To lock a removable module onto a thermal cycler's deck, four studs hang from the module's steel frame and a sliding plate closes round them. Below the frame's underside, each stud meets the 2 mm plate at 4.5 to 6.5 mm and then a 13.5 mm hole in the 1.5 mm deck, with free room beneath; the plate's keyhole lets the stud in at 13.2 mm and narrows over a 20.6 mm stroke to a 6.6 mm slot, and the frame, 2 mm thick, has a 4.1 mm hole for the stud. If stiff connector contacts hold the module up, by as much as 5.5 mm, the moving plate must draw it down, and a user who pulls at the locked module with 120 N may load only two studs, 60 N each; the studs are exposed when the module is off, get wiped with ethanol, and number 12,000 a year.

The stud must pass the keyhole freely, draw the module down if it stands high, and then hold it without rubbing.

The neck is 6 mm in diameter and 6.8 mm long, so with the module seated the head lies 0.3 mm below the plate and the plate slides freely. A flat ring out to 8 mm then overlaps the 6.6 mm slot by 0.7 mm on each side and stops the module from lifting.

Below the ring a cone widens from 8 to 12 mm over 5.5 mm, about 20° a side. That length is the height the module may stand up by: the narrowing keyhole bears on the cone and pulls it down. The 12 mm head has 0.6 mm of room all round in the keyhole, and its end is chamfered to find it.

An M4 stub 7 mm long takes the frame and a nut. At 60 N its thread sees 60 / 8.8 = 7 MPa. A stud that was round all over would spin with the nut and give a spanner no hold, so the head's last 2 mm has two flats, 10 mm across; a driven cutter mills them in the same chucking. They end where the cone begins, so the plate still has the whole cone to bear on. They leave a square step on two sides, which the chamfer doesn't lead in, but the deck's guide pins centre the module to about 0.2 mm while that step is still 4 mm above the plate.

I turn it from 303 stainless, which stands ethanol bare. The diameters only fall from head to thread, so one chucking does it.

The part in CadQuery (millimetres):

```python
"""Lock stud."""

import cadquery as cq

DECK = 194.5
NECK_R, HEAD_R, DRAW = 3, 6, 5.5  # a lock stud's cone draws the module down so far
FRAME_Z = 201
FLATS = 10  # across the head, for a spanner while the nut is tightened


def turned(*profile):
    """A round piece from its outline, as (radius, z)."""
    return cq.Workplane("XZ").polyline(profile).close().revolve(360, (0, 0), (0, 1))


M4_STUB = [(2, 0), (2, 6.5), (1.5, 7), (0, 7)]
UNDER = DECK - 0.3 - FRAME_Z
STUD = [(NECK_R, 0), (NECK_R, UNDER), (4, UNDER), (HEAD_R, UNDER - DRAW), (HEAD_R, UNDER - DRAW - 2)]
outline = STUD

r, end = outline[-1]

# The flats end where the cone begins
beside = cq.Workplane("XY", origin=(0, 0, end)).pushPoints([(FLATS, 0), (-FLATS, 0)]).rect(FLATS, 2 * FLATS).extrude(outline[-2][1] - end)

result = turned((0, end), (r - 0.5, end), (r, end + 0.5), *outline[-2::-1], *M4_STUB).cut(beside)
```
